- Holds a turning hose spigot on a pool cleaner's outlet, and keeps a bumper on its bearing. 50,000 a year.
- Datum: the outlet's shoulder on which this part seats, z up. Sizes in mm.
- Outlet: 50 across, 8.5 high, with two-start grooves: lead 6, root radius 24.05, first turn at z 1.8. Two ribs of 1 radius stand on the shoulder, 24.7 from the axis and 1.7 high.
- On the outlet's end: a washer 0.8 thick, the spigot's shoulder (47.2 across, 2.4 thick) and a second washer. The washers are 47.6 across. The spigot must turn freely.
- The spigot's journal, 41.2 across, passes out through this part. A hose cuff stops at z 16.8 and must stay clear.
- Bumper hub: bore 54.8, its top at z −1. It must not slip off.
- Pull on the spigot: 60 N.
- Undone by hand, under water, yet it must not work loose.

An unscrewing core for an internal thread is costly, so the thread should strip off its core. That asks for shallow ridges with 45° flanks and a plastic that gives. In HDPE the nut stretches about 4 % (0.95 mm on a 24.25 mm radius).

Two ridges of 270° engage by 0.75 mm, about 174 mm² in all, so 60 N presses 0.34 MPa. With a 6 mm lead the nut comes off in little more than a turn.

Inside, a lip at z 13.1 leaves the spigot 0.6 mm of end play, and the hole gives its journal 0.4 mm of radial play. The nut is 16 mm high, 0.8 mm below the cuff.

Its lower end is 58 mm across and overlaps the bumper's hub by 1.6 mm all round. Twenty-four notches there click over the outlet's two ribs, so it holds every 15°. Four ribs outside give wet fingers a grip.

The model, in CadQuery:

```python
"""Union nut."""

import cadquery as cq

DRAFT = 1
PLAY = 0.2  # clearance of small moulded faces
RUN, END_PLAY = 0.4, 0.6  # on the radius of a large journal, and along a stack of several mouldings
LATCH = 0.25
STEP_TOP = 43.5
OUTLET_R = 25
OUTLET_TOP = 65.5
THREAD_LEAD, THREAD_STARTS, THREAD_DEPTH, THREAD_CREST, THREAD_FIRST = 6, 2, 0.75, 0.5, 1.8
KEY_R, KEY_PROUD, KEY_RISE, NOTCHES = 1, 0.7, 1.7, 24  # the outlet's two ribs, and the notches in the nut that click over them
NECK_RING_H = 13.5
NUT_R, NUT_TOP_R, NUT_KNEE, NUT_H = 29, 24, 7, 16
NUT_RIBS, NUT_RIB_R = 4, 1.6
WASHER_T, SHOULDER_T, SHOULDER_R = 0.8, 2.4, 23.6
JOURNAL_R = 20.6
NUT_FROM = STEP_TOP + NECK_RING_H
THREAD_LENGTH = OUTLET_TOP - NUT_FROM
KEY_CIRCLE_R = OUTLET_R + KEY_PROUD - KEY_R


def thread(play, arc):
    """The ridges of the nut's thread, grown by the play, from z = 0 through the arc."""
    crest, root = OUTLET_R - THREAD_DEPTH - play, OUTLET_R + 0.35
    near, far = THREAD_CREST / 2 + play / 2, THREAD_CREST / 2 + play / 2 + root - crest
    path = cq.Wire.makeHelix(THREAD_LEAD, THREAD_LEAD * arc / 360, OUTLET_R)
    ridge = (
        cq.Workplane("XZ")
        .polyline([(crest, -near), (root, -far), (root, far), (crest, near)])
        .close()
        .sweep(path, isFrenet=True)
    )
    return [ridge.rotate((0, 0, 0), (0, 0, 1), 360 / THREAD_STARTS * k) for k in range(THREAD_STARTS)]


hole, recess = JOURNAL_R + RUN, SHOULDER_R + RUN
lip = THREAD_LENGTH + SHOULDER_T + 2 * WASHER_T + END_PLAY
rib = (
    cq.Workplane("XZ")
    .polyline([(0, 0), (NUT_RIB_R, 0), (NUT_RIB_R - 0.2, NUT_KNEE - 1), (0, NUT_KNEE + 0.5)])
    .close()
    .revolve(360, (0, 0, 0), (0, 1, 0))
)
ribs = (
    cq.Workplane("XY")
    .polarArray(NUT_R - 0.5, 45, 360, NUT_RIBS)
    .eachpoint(lambda loc: rib.val().moved(loc))
)
notches = (
    cq.Workplane("XY")
    .polarArray(KEY_CIRCLE_R, 90, 360, NOTCHES)
    .circle(KEY_R + PLAY)
    .extrude(KEY_RISE + LATCH, taper=2 * DRAFT)
)
ridges = thread(0, 270)

outline = [
    (OUTLET_R + 0.6, 0), (NUT_R, 0), (NUT_R - 0.3, NUT_KNEE), (NUT_TOP_R, NUT_H), (hole, NUT_H), (hole + 0.05, lip),
    (recess, lip), (recess + 0.1, THREAD_LENGTH + 0.6), (OUTLET_R + PLAY, THREAD_LENGTH - 0.3), (OUTLET_R + PLAY + 0.1, 0.4),
]
section = (
    cq.Sketch()
    .polygon(outline + outline[:1])
    .vertices(
        cq.selectors.NearestToPointSelector((NUT_R - 0.3, NUT_KNEE, 0))
        + cq.selectors.NearestToPointSelector((NUT_TOP_R, NUT_H, 0))
    )
    .fillet(3)
    .reset()
)
nut = (
    cq.Workplane("XZ")
    .placeSketch(section)
    .revolve(360, (0, 0, 0), (0, 1, 0))
    .union(ribs)
    .cut(notches)
)
for ridge in ridges:
    nut = nut.union(ridge.translate((0, 0, THREAD_FIRST)))

result = nut
```
